A strap holds the battery on top of a drone's spray tank. On each side of the tank it needs an anchor.

- Tank: HDPE, 2.5 mm wall, flat where the anchor sits. It must not be pierced.
- Strap: 25 mm wide, 1.5 mm thick, running straight up the wall. It is threaded behind the anchor by hand, and on one side folds back over it. On the other side a plastic loop at its end, 36 mm wide and 4 mm thick, must stop against the anchor from below.
- The strap is pulled tight by hand. It pulls up along the wall with up to 100 N, and with twice that where it folds back.
- Hoses and hands pass close by, so nothing should catch on the ends.
- Spray, fertiliser and sun.
- 600 a year.

Since the wall may not be pierced, the anchor is welded on, and that settles the material: HDPE, as the tank. It must be a UV-stabilised grade, since plain HDPE turns brittle in the sun. I mill it from plate, which needs no mould at 600 a year.

It is a low bridge, 88 mm long, 12 mm wide and 8 mm high. The opening underneath is 32 mm wide and 3.5 mm high, which leaves the strap 2 mm of height for threading and is too small for the loop to pass. On each side a foot of 28 × 12 mm remains for the weld.

Over the opening the bridge is 4.5 mm thick. Where the strap folds back, 200 N along the wall, spread over the strap's width, bends it with about 1 N m. Its 12 mm width gives a section modulus of 108 mm³ in that direction, so the stress is 9 MPa, around a third of the material's yield. The weld is still to be tested by pulling. The ends slope down to 2 mm, with rounded tops, so hoses slide over them.

The model, in CadQuery:

```python
"""Strap keeper."""

import cadquery as cq

KEEPER_L = 88
KEEPER_W = 12
KEEPER_H = 8
KEEPER_SLOT = 3.5
STRAP_W = 25

slot = (
    cq.Workplane("XY")
    .box(STRAP_W + 7, 2 * KEEPER_W, 2 * KEEPER_SLOT)
    .edges("|Y")
    .fillet(3.2)
)

result = (
    cq.Workplane("XZ")
    .polyline([
        (-KEEPER_L / 2, 0),
        (KEEPER_L / 2, 0),
        (KEEPER_L / 2, 2),
        (KEEPER_L / 2 - 12, KEEPER_H),
        (12 - KEEPER_L / 2, KEEPER_H),
        (-KEEPER_L / 2, 2),
    ])
    .close()
    .extrude(KEEPER_W / 2, both=True)
    .edges("|Y and >Z")
    .fillet(10)
    .cut(slot)
)
```
